Behind the lid of a furnace, its carriage carries a 550 kg transformer on two arms that reach back from the last cross bar, a box section 100 mm high. Taking the bar's rear face and top as datum, the transformer's feet rest level with the top and have M12 threads in their undersides, 310 and 710 mm behind the bar, in two rows 600 mm apart; the arms may reach back 820 mm at most, as people pass there, and the space below them is open to a spanner. The carriage rolls at 128 mm/s and rises once a day in a dry hall, one arm also holds a light switch flag on its outer side, and three furnaces a year take six arms.

Each arm is a cantilever with half the transformer on it: 550 kg x 9.81 / 2 = 2.7 kN, centred 510 mm behind the bar. I take S235 box section, 100 x 100 x 5 mm and 794 mm long, sawn square and welded to the bar.

At the weld the moment is 2.7 kN x 510 mm = 1.38 kN m. Over about 54,200 mm³ this gives 25 MPa, low enough for a welded joint that is moved every day. The section has the bar's height, so the tops run level and the weld goes all round the end.

The transformer's threads open downward, so its bolts must come from below. The upper wall has 13.5 mm holes at 310 and 710 mm for M12. Under each, the lower wall is opened to 30 mm, so that bolt and socket pass through and the head bears inside on the upper wall. A bolt through both walls would squeeze the tube.

CAD program (FreeCAD, mm):

```python
"""Carriage bearer. It runs back along z from the bar's rear face, with y up; the origin is on its axis, 50 below the top."""

import FreeCAD as App
import Part
from FreeCAD import Vector

CARRIAGE_BAR, CARRIAGE_BARS, TAIL_TO = (100, 100, 5), (-360, 360, 1420), 2264  # two bearers run back from the last bar under the transformer
TAIL_FROM = CARRIAGE_BARS[2] + CARRIAGE_BAR[0] / 2
BOTTOM_CASE_Y = 1980
CASE_BOLT_X = 200
SOCKET_HOLE = 30  # a socket reaches the bolts through the tubes' far wall
CLEAR = {5: 5.5, 6: 6.6, 8: 9, 10: 11, 12: 13.5, 16: 17.5, 20: 22}
NORTH = Vector(0, 1, 0)
SIDES = (-1, 1)


def rounded_bar(w, h, radius, length):
    """A solid bar along z from 0, its long edges rounded."""
    bar = Part.makeBox(w, h, length, Vector(-w / 2, -h / 2, 0))
    long_edges = [e for e in bar.Edges if e.BoundBox.ZLength > length / 2]
    return bar.makeFillet(radius, long_edges)


def box_tube(section, length, hole=0, holes=(), access=0):
    """A box section along z from 0, its width along x. An access hole lies behind each hole's place."""
    w, h, wall = section
    piece = rounded_bar(w, h, 2 * wall, length)
    piece = piece.cut(rounded_bar(w - 2 * wall, h - 2 * wall, wall, length))
    reach = max(w, h)
    for place in holes:
        start = place - NORTH * reach
        piece = piece.cut(Part.makeCylinder(hole / 2, 2 * reach, start, NORTH))
        if access:
            piece = piece.cut(Part.makeCylinder(access / 2, reach, start, NORTH))
    return piece


bolts = [Vector(0, 0, BOTTOM_CASE_Y + side * CASE_BOLT_X - TAIL_FROM) for side in SIDES]

result = box_tube(CARRIAGE_BAR, TAIL_TO - TAIL_FROM, hole=CLEAR[12], holes=bolts, access=SOCKET_HOLE)
Part.show(result)
```
